Service staff reach a robot's encoder battery through an opening in the side of its arm. Design the lid for it.
- The opening is 62 × 108 mm, in a flat machined pad of 98 × 146 mm with 8 mm corners.
- The pad has four M5 threads, 11 deep, at ±37 and ±62 mm from its middle.
- A 1 mm rubber gasket of the pad's outline lies under the lid.
- The board behind it sits 22 mm below the pad's face, so the lid needs no bulge.
- Overspray and splashing reach it; the arm is rated IP65.
- It rides on a moving arm, so it should be light, with no sharp edges.
- The shop's tumbler takes pieces up to 300 mm.
- Quantity: 300 a year.

Since nothing behind the opening needs extra depth, the lid is a flat plate. I laser-cut it from 3 mm 5052-H32 aluminium, which weighs little more than 0.1 kg and resists water-borne paint. At 146 mm long it fits the tumbler, which rounds its edges before painting.

The outline is that of the pad, 98 × 146 with 8 mm corners, so it backs the whole gasket and leaves no ledge for paint. Eight 5.5 mm holes take M5 screws, one at each corner and one midway along each side, with their centres at least 11 mm from the edges. With the corner screws alone, the long sides would run 124 mm between screws, and the lid would be too limp there to keep out water as IP65 asks. Squeezed by 0.15 mm, rubber of about 4 MPa pushes back with 11 N on each millimetre of the 18 mm wide sides, which would bow half the lid's width by over 4 mm between the screws, so the gasket would go slack. With 62 mm between screws, the same push bows the long sides by only about 0.1 mm. The gasket's squeeze is lowest halfway between the screws on the long sides, so that is where to look first in the spray test.

The pad has threads for the corner screws only. I ask its designer for four more M5 threads, 11 deep, at (±37, 0) and (0, ±62) mm from its middle, and the gasket's designer for 5.5 mm holes at the same places. The lid can't seal without them.

CAD program (build123d, mm):

```python
"""Hatch."""

from collections import namedtuple
from build123d import *

UP = (0, 0, 1)
CLEAR_HOLE = {3: 3.4, 4: 4.5, 5: 5.5, 6: 6.6, 8: 9, 10: 11, 12: 13.5, 16: 17.5}
HEAD_ROOM = {4: 8, 5: 9.5, 6: 11, 8: 15, 10: 18, 12: 20, 16: 28}
DRILL_POINT = 140
Holes = namedtuple("Holes", "face spots d depth through tap thread bore bore_depth sink ream fine point", defaults=(False, 0, 0, 0, 0, 0, 0, 0, DRILL_POINT))


def corners(x, y):
    return [(x, y), (-x, y), (-x, -y), (x, -y)]


def facing(way, x=0, y=0, z=0):
    return Plane((x, y, z), x_dir=(0, 1, 0) if abs(way[0]) == 1 else (1, 0, 0), z_dir=way)


def clear(face, spots, size, depth, sunk=0):
    return Holes(face, spots, CLEAR_HOLE[size], depth, True, bore=HEAD_ROOM[size] * bool(sunk), bore_depth=sunk)


HATCH_W = 98
HATCH_L = 146
HATCH_T = 3
HATCH_CORNER = 8
HATCH_SPOTS = [*corners(37, 62), (37, 0), (-37, 0), (0, 62), (0, -62)]  # those midway along the sides keep the gasket squeezed
HATCH_HOLES = clear(facing(UP, z=HATCH_T), HATCH_SPOTS, 5, HATCH_T)


def outline(points, plane=Plane.XY, corner=0):
    shape = Face(Wire.make_polygon([(x, y, 0) for x, y in points]))
    return plane * (shape.fillet_2d(corner, shape.vertices()) if corner else shape)


def spots(holes):
    return [holes.face.location * Pos(x, y) for x, y in holes.spots]


def hatch_outline():
    return outline(corners(HATCH_W / 2, HATCH_L / 2), corner=HATCH_CORNER)


shape = hatch_outline()
thickness = HATCH_T
windows = ()
patterns = [HATCH_HOLES]

with BuildPart() as piece:
    extrude(shape, thickness, UP)
    for window in windows:
        extrude(window, thickness, UP, mode=Mode.SUBTRACT)
    for holes in patterns:
        with Locations(*spots(holes)):
            Hole(holes.d / 2)

result = piece.part
```
